Close the outer end of a drone arm, and lead its wires up into the motor above. Heights are from the tube's axis; distances run outward from the rotor's axis.

The tube has a 23.4 mm bore and ends at 14 mm. The motor bracket's flange reaches out to 22 mm, between heights 26.5 and 30.5 mm. The motor's underside is at 30.5 mm, with an 11 mm lead hole at a distance of 30.5 mm. Three 3 mm leads part at a keyed connector, 10 x 12 mm and 18 mm tall when mated. It must stand upright below that hole and draw out upward with the motor. A 5 mm lamp with a 5.8 mm rim and a 2 mm lead has to shine outward and down. Stay within 44 mm of the rotor's axis. Loads are only the leads' tug; the place is dusty and in the sun. 800 a year.

A bent wire duct with a pocket and a slanted lamp hole would need a mould with several slides. At 800 a year I sinter it in PA12, without tools.

A 23 mm spigot is bonded 10 mm deep into the tube; 0.2 mm all round allows for the rough sintered face. Its 19.8 mm bore opens into an upright riser. The connector stands there in a pocket of 10.4 x 12.4 mm, on a ledge at 11.5 mm height where the shaft narrows to 9 mm. Its top then comes to 29.5 mm, level with the riser's.

The riser starts at 23 mm, 1 mm clear of the bracket's flange, and stops 1 mm below the motor, at 29.5 mm, so that the cap doesn't carry it. Sintering may add 0.3 mm to the height and the spigot may sit 0.2 mm high in the tube: with a gap of only 0.2 mm the cap could press on the motor by 0.3 mm, while 1 mm leaves at least 0.5 mm free. The connector rises with its ledge, and so has the same gap. The end is at 38 mm, inside the limit, with at least 2 mm of wall beyond the connector's pocket. The lower corner is rounded, and the lamp looks out through it at 45°. Two shallow grooves and a recess on each side complete the outside.

The part in FreeCAD (millimetres):

```python
"""Arm end cap. Leads the wires from the tube up to the motor, and holds the motor's connector and the position lamp."""

import math

import FreeCAD as App
import Part
from FreeCAD import Vector

LEAD_IN = 0.5
SEAM_W, SEAM_DEPTH = 0.5, 0.3
PRINT_GAP = 0.2
SIDES = (1, -1)  # right, left
TUBE_D, TUBE_WALL, TUBE_OVERHANG = 25, 0.8, 14
TUBE_BORE = TUBE_D - 2 * TUBE_WALL
PRINTED_SPIGOT_D = TUBE_BORE - 2 * PRINT_GAP
MOUNT_TOP = 30.5
END_R, END_REACH, END_BEND, END_RISER, END_WALL, END_SPIGOT = 14.5, 38, 16, 23, 1.6, 10
END_SEAMS, END_RECESS, END_RECESS_X, END_RECESS_DEPTH = (8, 24), (18, 6), 21, 1.2
LAMP_D, LAMP_SEAT = 5.8, 11  # the rim of a 5 mm LED
LEAD_X = 30.5
MOTOR_CONNECTOR, MOTOR_CONNECTOR_Z, RISER_THROAT = (10, 12, 18), 11.5, 9  # it stands on a ledge in the end cap

X, Y = Vector(1, 0, 0), Vector(0, 1, 0)


def arc(start, middle, end):
    """An arc edge through three points."""
    return Part.Arc(start, middle, end).toShape()


def rounded_block(x, length, width, radius, z, height):
    """A block centred on (x, 0) that stands on z, with rounded upright edges."""
    block = Part.makeBox(length, width, height, Vector(x - length / 2, -width / 2, z))
    upright = [e for e in block.Edges if e.BoundBox.ZLength > height / 2]
    return block.makeFillet(radius, upright)


LAMP_PLACE = (App.Placement(Vector(END_REACH - END_BEND, 0, END_BEND - END_R), App.Rotation(Y, 135))
              * App.Placement(Vector(0, 0, LAMP_SEAT), App.Rotation()))

top = MOUNT_TOP - 1  # clear of the motor, even if the cap comes out tall and sits high
diagonal = math.sqrt(0.5)

# front profile: round below, tapered towards the motor
front = Part.Wire([
    arc(Vector(TUBE_OVERHANG, -END_R, 0), Vector(TUBE_OVERHANG, 0, -END_R), Vector(TUBE_OVERHANG, END_R, 0)),
    *Part.makePolygon([Vector(TUBE_OVERHANG, y, z) for y, z in (
        (END_R, 0), (END_R, END_R), (END_R - 5, top),
        (-END_R + 5, top), (-END_R, END_R), (-END_R, 0))]).Edges,
])
cap = Part.Face(front).extrude(X * END_REACH)

# side profile: the bend below and the riser above
side_y = -END_R - 1
bottom = -END_R - 1
bend_x, bend_z = END_REACH - END_BEND, bottom + END_BEND
riser_r = 3
riser_x, riser_z = END_RISER - riser_r, END_R + riser_r
profile = Part.Wire([
    arc(Vector(bend_x, side_y, bottom),
        Vector(bend_x + END_BEND * diagonal, side_y, bend_z - END_BEND * diagonal),
        Vector(END_REACH, side_y, bend_z)),
    *Part.makePolygon([Vector(x, side_y, z) for x, z in (
        (END_REACH, bend_z), (END_REACH, top), (END_RISER, top), (END_RISER, riser_z))]).Edges,
    arc(Vector(END_RISER, side_y, riser_z),
        Vector(riser_x + riser_r * diagonal, side_y, riser_z - riser_r * diagonal),
        Vector(riser_x, side_y, END_R)),
    *Part.makePolygon([Vector(x, side_y, z) for x, z in (
        (riser_x, END_R), (TUBE_OVERHANG, END_R), (TUBE_OVERHANG, bottom), (bend_x, bottom))]).Edges,
])
cap = cap.common(Part.Face(profile).extrude(Y * (2 * (END_R + 1))))

# spigot, with a lead-in at its free end
spigot_x = TUBE_OVERHANG - END_SPIGOT
spigot = Part.makeCylinder(PRINTED_SPIGOT_D / 2, END_SPIGOT, Vector(spigot_x, 0, 0), X)
spigot = spigot.makeChamfer(LEAD_IN, [e for e in spigot.Edges if e.BoundBox.XMax < spigot_x + 0.01])
cap = cap.fuse(spigot).removeSplitter()

# seams
for z in END_SEAMS:
    cap = cap.cut(Part.makeBox(2 * SEAM_DEPTH, 2 * END_R, SEAM_W, Vector(END_REACH - SEAM_DEPTH, -END_R, z)))

# recesses in the sides
recess_r = END_RECESS[1] / 2
recess_z = END_RECESS[0] / 2 - recess_r
for side in SIDES:
    y = -side * END_R - END_RECESS_DEPTH
    left, right = END_RECESS_X - recess_r, END_RECESS_X + recess_r
    a, b = Vector(right, y, -recess_z), Vector(right, y, recess_z)
    c, d = Vector(left, y, recess_z), Vector(left, y, -recess_z)
    slot = Part.Wire([
        Part.makeLine(a, b),
        arc(b, Vector(END_RECESS_X, y, recess_z + recess_r), c),
        Part.makeLine(c, d),
        arc(d, Vector(END_RECESS_X, y, -recess_z - recess_r), a),
    ])
    cap = cap.cut(Part.Face(slot).extrude(Y * (2 * END_RECESS_DEPTH)))

# way for the wires, and the seat of the connector
cap = cap.cut(Part.makeCylinder(PRINTED_SPIGOT_D / 2 - END_WALL, LEAD_X - 2, Vector(0, 0, 0), X))
for z, width in ((-2, RISER_THROAT), (MOTOR_CONNECTOR_Z, MOTOR_CONNECTOR[1] + 2 * PRINT_GAP)):
    cap = cap.cut(rounded_block(LEAD_X, MOTOR_CONNECTOR[0] + 2 * PRINT_GAP, width, 3, z, MOUNT_TOP - z))

# lamp hole
lamp_h = 2 * LAMP_SEAT - 6
lamp = Part.makeCylinder(LAMP_D / 2 + PRINT_GAP, lamp_h, Vector(0, 0, -lamp_h / 2))
cap = cap.cut(lamp.transformed(LAMP_PLACE.toMatrix()))

result = cap.removeSplitter()
Part.show(result)
```
